- Makes a servo's angle sensor follow the output gear, with no play in rotation.
- Datum: the common axis, at the mouth of the gear's pocket.
- The pocket in the gear is round-ended, 4.0 x 3.0 mm and 2.0 mm deep, open downward.
- The sensor's shaft comes up from below: 2.0 mm across, with two flats 1.2 mm apart, parallel to the pocket's long side. It reaches 1.65 mm into the pocket.
- Torque is only the sensor's friction.
- The gear floats 0.1 mm along the axis; none of that thrust may reach the sensor. The sensor's shaft has end play of its own, 0.2 mm each way.
- The shaft is entered blind during assembly.
- 30,000 a year.

The two fits differ: tight in the gear, sliding on the shaft. I mould the part in acetal, which is springy and slides well on steel, and let small ribs make both fits. Then only rib height has to be accurate.

The body is 3.9 x 2.9 mm, loose in the pocket. Six outer ribs bring it to 4.09 x 3.09 mm, so they crush by 0.09 mm across the pocket and hold it firmly.

Inside, four ribs leave 1.18 mm for the 1.2 mm flats. That 0.02 mm removes the rotational play, yet still lets the shaft slide lengthwise. The ribs do rub, all the more as the crushed outer ribs press on the same walls, so the shaft may ride along with the gear instead of sliding. Its own end play, 0.2 mm each way, is twice the gear's float, so the float does not drive it against its stops in the sensor.

A 45 degree funnel at the mouth guides the shaft in blind. The upper outside edge is chamfered so that the part starts easily in the pocket.

CAD program (OpenSCAD, mm):

```openscad
// Coupler. Six crush ribs bear on the gear's pocket, and four wipe the flats of the sensor's shaft, which enters by a funnel.

$fn = 96;

LEAD_IN = 0.3;
FIT = 0.1;
COUPLER_L = 4.0;
COUPLER_W = 3.0;
COUPLER_H = 2.0;
// ribs hold the coupler in the gear; inside they only wipe the sensor's flats, which slide lengthwise
CRUSH = 0.09;
WIPE = 0.02;
CRUSH_R = 0.25;
CRUSH_PITCH = 0.9;
POT_SHAFT = 2.0;
POT_FLATS = 1.2;
eps = 0.01;


module slot(l, w) {
    hull()
        for (side = [-1, 1])
            translate([side * (l - w) / 2, 0])
                circle(d = w);
}


module flatted(d, flats) {
    intersection() {
        circle(d = d);
        square([2 * d, flats], center = true);
    }
}


module plan() {
    difference() {
        slot(COUPLER_L - FIT, COUPLER_W - FIT);
        flatted(POT_SHAFT + 2 * FIT, POT_FLATS + FIT);
    }
    for (across = [COUPLER_W + CRUSH - 2 * CRUSH_R, POT_FLATS - WIPE + 2 * CRUSH_R])
        for (x = [-1, 1], y = [-1, 1])
            translate([x * CRUSH_PITCH / 2, y * across / 2])
                circle(CRUSH_R);
    for (x = [-1, 1])
        translate([x * (COUPLER_L + CRUSH - 2 * CRUSH_R) / 2, 0])
            circle(CRUSH_R);
}


// A slot with its upper edge chamfered by the lead-in.
module envelope(l, w) {
    hull()
        for (side = [-1, 1])
            translate([side * (l - w) / 2, 0, 0]) {
                translate([0, 0, -eps])
                    cylinder(h = COUPLER_H - LEAD_IN + eps, d = w);
                translate([0, 0, COUPLER_H - LEAD_IN])
                    cylinder(h = LEAD_IN + eps, r1 = w / 2, r2 = w / 2 - LEAD_IN - eps);
            }
}


// A flatted funnel, drawn in at 45 degrees from z = 0.
module mouth(d, flats, depth) {
    intersection() {
        translate([0, 0, -eps])
            cylinder(h = depth + eps, r1 = d / 2 + eps, r2 = d / 2 - depth);
        rotate([90, 0, 90])
            linear_extrude(2 * d, center = true)
                polygon([
                    [-flats / 2 - 2 * eps, -2 * eps],
                    [flats / 2 + 2 * eps, -2 * eps],
                    [flats / 2 - depth - eps, depth + eps],
                    [-flats / 2 + depth + eps, depth + eps]
                ]);
    }
}


difference() {
    intersection() {
        linear_extrude(COUPLER_H)
            plan();
        envelope(COUPLER_L + 2 * FIT, COUPLER_W + 2 * FIT);
    }
    mouth(POT_SHAFT + 2 * FIT + 2 * LEAD_IN, POT_FLATS + FIT + 2 * LEAD_IN, 1.5 * LEAD_IN);
}
```
